- Encloses and carries the drive of a tilting tube rotator; mains parts inside.
- Datum: shaft axis at the outer front face; x back, z up.
- Between stand sides with 4 mm spacers: 174 mm wide outside. M5 pivots at x 96, z -45 and M5 locks at x 96, z -97.5, both sides.
- The stand's floor lies 109 mm from the pivot axis.
- Shaft 12 mm; its 20 mm seal runs on the front face. Drive plate on M4 studs at y ±72, z -27 and -72; motor bracket at y ±15, z -44. Motor ends at x 133.
- Supply, 82 x 99 x 30 mm, on M3 screws at x 58, y -14.5 and 40.5.
- Mains earth on an M4 stud in the floor at x 32, y -62, bonded to bare steel.
- Cover comes down from above: M3 side screws at x 18.5 and 118.5, z -17.5. A separate plate closes the rear.
- Near side shows tilt marks; the stand hides them closer than 79.5 mm to the pivot.
- Shaft moment 3.6 N m, shared with the drive plate. 3,000 a year.

A box open at the top and rear lets the drive, supply and wiring go in. It is laser-cut from 1.5 mm DC01, folded from one blank and powder-coated. The spots for clinched parts are masked from the powder, so that the earth stud bites into bare steel.

The front wall carries both sides and the floor. The floor folds up between the sides with 0.4 mm to spare each side, so no corner needs welding. Rear lips, 17 mm wide on sides and floor, take five M3 press nuts, and the screwed rear plate then ties the loose edges together.

The box stops 11 mm below the shaft; only a 50 mm wide tab rises to 22 mm above it, with a 14 mm shaft hole. This leaves the top open for the cover, while the drive plate backs the tab. Holes of 4, 4.2 and 7.1 mm take clinched studs, nuts and standoffs, since 1.5 mm is too thin for a useful thread.

Its lower rear corner is 97 mm from the pivot, inside the 109 mm limit. Ten ticks, 0.3 mm deep, mark each 10° of tilt.

The part in FreeCAD (millimetres):

```python
"""Housing. Here x starts 28 mm in front of the outer front face: take off 28 for the brief's x."""

import FreeCAD as App
import Part
from FreeCAD import Vector
from math import cos, radians, sin

CRADLE_W = 186
CRADLE_T = 2
LOCK_R = 52.5
SPACER_T = 4
HEAD_PIVOT = (124, -45)
BOX_FRONT, BOX_REAR, BOX_FLOOR, BOX_TOP, BOX_T = 28, 164.5, -133, -11, 1.5
BOX_HALF = CRADLE_W / 2 - CRADLE_T - SPACER_T
TAB_W, TAB_TOP, LIP, FLOOR_LIP_W = 50, 22, 17, 136
TICK_FROM, TICK_TO, TICK_W, TICK_DEPTH = 78, 84.5, 0.6, 0.3
NUT_HOLE, STANDOFF_HOLE, STUD_HOLE = 4.2, 7.1, 4  # self-clinching M3 nut, M5 standoff and M4 stud
REAR_SCREWS = [(y, z) for y in (-77, 77) for z in (-35, -115)] + [(0, BOX_FLOOR + 10)]
BOX_EARTH = (60, -62)
SUPPLY_AT = (86, 13)
SUPPLY_PITCH = 55
SUPPLY_SCREWS = [(SUPPLY_AT[0], SUPPLY_AT[1] + s * SUPPLY_PITCH / 2) for s in (-1, 1)]
COVER_X = 96.5
COVER_SCREWS, COVER_SCREW_Z = (COVER_X - 50, COVER_X + 50), -17.5
PLATE_STUDS, BRACKET_STUDS = [(y, z) for y in (-72, 72) for z in (-27, -72)], [(-15, -44), (15, -44)]
SHAFT_HOLE = 14


def rounded_box(low, high, axis, radius):
    """Box between two corners, with its edges along the axis rounded."""
    size = high - low
    box = Part.makeBox(size.x, size.y, size.z, low)
    edges = [e for e in box.Edges if abs(e.tangentAt(e.FirstParameter).dot(axis)) > 0.9]
    return box.makeFillet(radius, edges)


def folded(low, high, axis, thickness, radius):
    """Sheet bent around the axis into a closed tube: radius is the inner one."""
    inset = (Vector(1, 1, 1) - axis) * thickness
    outer = rounded_box(low, high, axis, radius + thickness)
    return outer.cut(rounded_box(low + inset, high - inset, axis, radius))


def toward(point, length, angle):
    return point[0] + length * cos(radians(angle)), point[1] + length * sin(radians(angle))


def scale_ticks():
    """Ends of the angle scale's ticks, one for each 10 degrees."""
    return [[toward(HEAD_PIVOT, r, 180 + angle) for r in (TICK_FROM, TICK_TO)] for angle in range(0, 91, 10)]


def tick_slot(start, end):
    """Round-ended groove in the side at -y."""
    a, b = Vector(start[0], -BOX_HALF, start[1]), Vector(end[0], -BOX_HALF, end[1])
    along = (b - a).normalize() * (TICK_W / 2)
    aside = Vector(-along.z, 0, along.x)
    outline = Part.Wire([
        Part.LineSegment(a + aside, b + aside).toShape(),
        Part.Arc(b + aside, b + along, b - aside).toShape(),
        Part.LineSegment(b - aside, a - aside).toShape(),
        Part.Arc(a - aside, a - along, a + aside).toShape(),
    ])
    return Part.Face(outline).extrude(Vector(0, TICK_DEPTH, 0))


bend, relief, lip = 2 * BOX_T, 2 * BOX_T + 0.3, BOX_HALF - LIP
low, high = Vector(BOX_FRONT, -BOX_HALF, BOX_FLOOR), Vector(BOX_REAR, BOX_HALF, BOX_TOP)

# front, sides and their rear lips
housing = folded(low, high, Vector(0, 0, 1), BOX_T, BOX_T)
housing = housing.cut(
    Part.makeBox(2 * bend, 2 * lip, BOX_TOP - BOX_FLOOR + 2, Vector(BOX_REAR - bend, -lip, BOX_FLOOR - 1))
)

# corner reliefs
housing = housing.cut(
    Part.makeBox(2 * bend, 3 * BOX_HALF, 2 * relief, Vector(BOX_FRONT - bend, -1.5 * BOX_HALF, BOX_FLOOR - relief))
)

# floor and its rear lip
pan = folded(low, high, Vector(0, 1, 0), BOX_T, BOX_T)
front_half, floor_half = BOX_HALF - relief, BOX_HALF - BOX_T - 0.4
blank = Part.makeBox(2 * bend, 2 * front_half, LIP, Vector(BOX_FRONT, -front_half, BOX_FLOOR))
blank = blank.multiFuse([
    Part.makeBox(BOX_REAR - BOX_FRONT, FLOOR_LIP_W, LIP, Vector(BOX_FRONT, -FLOOR_LIP_W / 2, BOX_FLOOR)),
    Part.makeBox(
        BOX_REAR - BOX_FRONT - 2 * relief, 2 * floor_half, LIP, Vector(BOX_FRONT + relief, -floor_half, BOX_FLOOR)
    ),
]).removeSplitter()
pan = pan.common(blank)

tab = Part.makeBox(BOX_T, TAB_W, TAB_TOP - BOX_TOP, Vector(BOX_FRONT, -TAB_W / 2, BOX_TOP))
tab_corners = [e for e in tab.Edges if abs(e.Length - BOX_T) < 1e-6 and e.CenterOfMass.z > TAB_TOP - 0.01]
tab = tab.makeFillet(5, tab_corners)

housing = housing.multiFuse([pan, tab]).removeSplitter()

X, Y, Z = Vector(1, 0, 0), Vector(0, 1, 0), Vector(0, 0, 1)
cuts = [Part.makeCylinder(SHAFT_HOLE / 2, BOX_T, Vector(BOX_FRONT, 0, 0), X)]
for y, z in PLATE_STUDS + BRACKET_STUDS:
    cuts.append(Part.makeCylinder(STUD_HOLE / 2, BOX_T, Vector(BOX_FRONT, y, z), X))
for y, z in REAR_SCREWS:
    cuts.append(Part.makeCylinder(NUT_HOLE / 2, BOX_T, Vector(BOX_REAR - BOX_T, y, z), X))
for x, z in (HEAD_PIVOT, toward(HEAD_PIVOT, LOCK_R, -90)):
    cuts.append(Part.makeCylinder(STANDOFF_HOLE / 2, 2 * BOX_HALF, Vector(x, -BOX_HALF, z), Y))
for x in COVER_SCREWS:
    cuts.append(Part.makeCylinder(NUT_HOLE / 2, 2 * BOX_HALF, Vector(x, -BOX_HALF, COVER_SCREW_Z), Y))
for x, y in SUPPLY_SCREWS:
    cuts.append(Part.makeCylinder(3.4 / 2, BOX_T, Vector(x, y, BOX_FLOOR), Z))
cuts.append(Part.makeCylinder(STUD_HOLE / 2, BOX_T, Vector(BOX_EARTH[0], BOX_EARTH[1], BOX_FLOOR), Z))
for start, end in scale_ticks():
    cuts.append(tick_slot(start, end))

result = housing.cut(cuts)
Part.show(result)
```
